- Lines one half of a cable reel's mouth, so that the cable, 8 mm thick and later up to 13.9 mm, meets a smooth wall when it is pulled askew. Two are used, face to face on the housing's seam.
- Datum: the seam plane, and the point midway between two guide rollers.
- Rollers: 30 mm across at the ends, 40 mm apart, ending 31 mm from the seam. They turn on fixed posts, about 18 mm thick where they leave the rollers, which continue outward into the housing.
- Housing: at the seam its walls are 43 mm to each side, and they close in by 10° with height. A rib stands 33 mm above the seam. The front wall is 21 mm ahead of the rollers and leans back 4°.
- The part is in view through the mouth and is rubbed by dusty cable.
- 40,000 a year.

It is a channel that fits over the roller posts and is trapped between housing and rollers, so it needs no screws. Glass-filled nylon stands the rubbing. It is moulded with a 1.6 mm wall, and the core draws out through the open side.

The channel is 85.2 mm wide at the seam and 33 mm high, up to the housing's rib. Its sides lean in by 10° with the housing, which also gives draft. The inner face of its roof is 31.4 mm from the seam, 0.4 mm beyond the rollers' ends.

Two 18.5 mm holes, 40 mm apart, pass the posts and locate the part. It runs from 14 mm behind the rollers to 20.6 mm ahead of them at the seam, just short of the front wall, and its ends lean 4° to match that wall. The inner edges of both ends are rounded to a 1 mm radius, because a cable pulled askew is drawn across them, and square edges would wear its sheath. The mould parts within 0.1 mm of the end faces, at the far side of the rounding from the cable. The rounding leaves about 0.5 mm of the wall's end flat, too little for a gate. The gate is therefore on the outside of the roof, between the holes and clear of the housing's rib, out of sight and off the edges where the two halves meet.

The part in CadQuery (millimetres):

```python
"""Mouth guide. Half of the black lining of the mouth. It sits over the roller posts; X points out of the mouth."""

import math

import cadquery as cq

WALL = 3
NOSE_DRAFT = 10
FACE_DRAFT = 4
GUIDE_H, GUIDE_T, GUIDE_V, GUIDE_U = 33, 1.6, 42.6, (-14, 20.6)
ROLLER_PITCH, POST_HOLE = 40, 12.5
ROLLER_H = 31
EDGE_R = 1  # the cable is drawn across the inner edges of both ends


def trapezoid(x0, x1, height, draft):
    """Corners of a trapezoid that stands on y = 0 and narrows upwards."""
    lean = height * math.tan(math.radians(draft))
    return [(x0, 0), (x1, 0), (x1 - lean, height), (x0 + lean, height)]


def guide_room(inset):
    """The channel through the mouth guide, along X."""
    half = GUIDE_V - inset
    return (
        cq.Workplane("YZ")
        .polyline(trapezoid(-half, half, GUIDE_H - inset, NOSE_DRAFT))
        .close()
        .extrude(GUIDE_V, both=True)
        .faces(">Z")
        .edges("|X")
        .fillet(2.2 - inset)
    )


faces = (
    cq.Workplane("XZ")
    .polyline(trapezoid(*GUIDE_U, GUIDE_H + 1, FACE_DRAFT))
    .close()
    .extrude(GUIDE_V + 1, both=True)
)

holes = (
    cq.Workplane("XY", origin=(0, 0, ROLLER_H))
    .pushPoints([(0, side * ROLLER_PITCH / 2) for side in (1, -1)])
    .circle(POST_HOLE / 2 + WALL)
    .extrude(GUIDE_H - ROLLER_H)
)

result = (
    guide_room(0)
    .cut(guide_room(GUIDE_T))
    .intersect(faces)
    .faces(">Z[-2]")  # the inner face of the roof
    .edges("|Y")
    .fillet(EDGE_R)  # it follows the tangent edges down both sides
    .cut(holes)
)
```
